The controller of a school robot arm sits in a flat case, and this panel closes either end of it. Pupils should be able to see the board. Datum: the panel's centre; in mm.

- The case's back and front panels are 2.5 thick, with inner faces 17 apart. Each has an edge notch, 16.4 long and 2.5 deep, centred on this panel.
- The top and bottom panels are 2.5 thick, with outer faces at ±28. Each reaches the case's end only with a tongue 8 wide, in the middle of the depth.
- At the right-hand end, a USB plug with a grip of up to 12 × 8 enters 10 above the centre. The left-hand end needs an air opening.
- Light handling only, dry rooms.
- 1,000 a year, assembled by hand without jigs.

For a flat part that has to be clear, a mould would be wasted money. I laser-cut it from 2.5 mm acrylic, the thickness of the notches, so it ends flush with the case.

The body is 56 × 17 mm and fits between the back and front. A 16 mm tab on each long edge fills the notch there with 0.2 mm of play at either end. Slots of 8.4 × 2.5 mm in the short edges take the tongues of the top and bottom. The panels thus hold each other square while they are cemented, which replaces a jig.

A 15 × 12 mm window, 10 mm above the centre, passes the USB plug's grip. The same window serves as the air opening at the other end, so one cut file does for both.

CAD program (OpenSCAD, mm):

```openscad
// Case end. Its window lets in the USB plug at the right, and air at the left.
//
// Drawn lying flat, from z = 0 up: +X is up in the case, and Y runs through its depth.

$fn = 96;

PITCH = 8;
PLATE_T = 4;
FOOT_H = 8;
BOX_SKIRT = PLATE_T;
BOX_FLOOR = FOOT_H + BOX_SKIRT;
SHEET = 2.5;
CASE_DEPTH = 22;
CASE_H = 56;
CASE_END_TAB = 16;
CASE_PLAY = 0.2;
CASE_Z = BOX_FLOOR + CASE_H / 2;
CASE_GAP = CASE_DEPTH - 2 * SHEET;  // between the inner faces of the case's back and front
BOARD_Z = 50;

module rounded_rectangle(size, r) {
    offset(r = r)
        square([size.x - 2 * r, size.y - 2 * r], center = true);
}

module panel() {
    linear_extrude(height = SHEET)
        difference() {
            union() {
                square([CASE_H, CASE_GAP], center = true);
                square([CASE_END_TAB, CASE_DEPTH], center = true);
            }
            for (x = [-CASE_H / 2, CASE_H / 2])
                translate([x, 0])
                    square([2 * SHEET, PITCH + 2 * CASE_PLAY], center = true);
            translate([BOARD_Z - CASE_Z, 0])
                rounded_rectangle([15, 12], 1);
        }
}

panel();
```
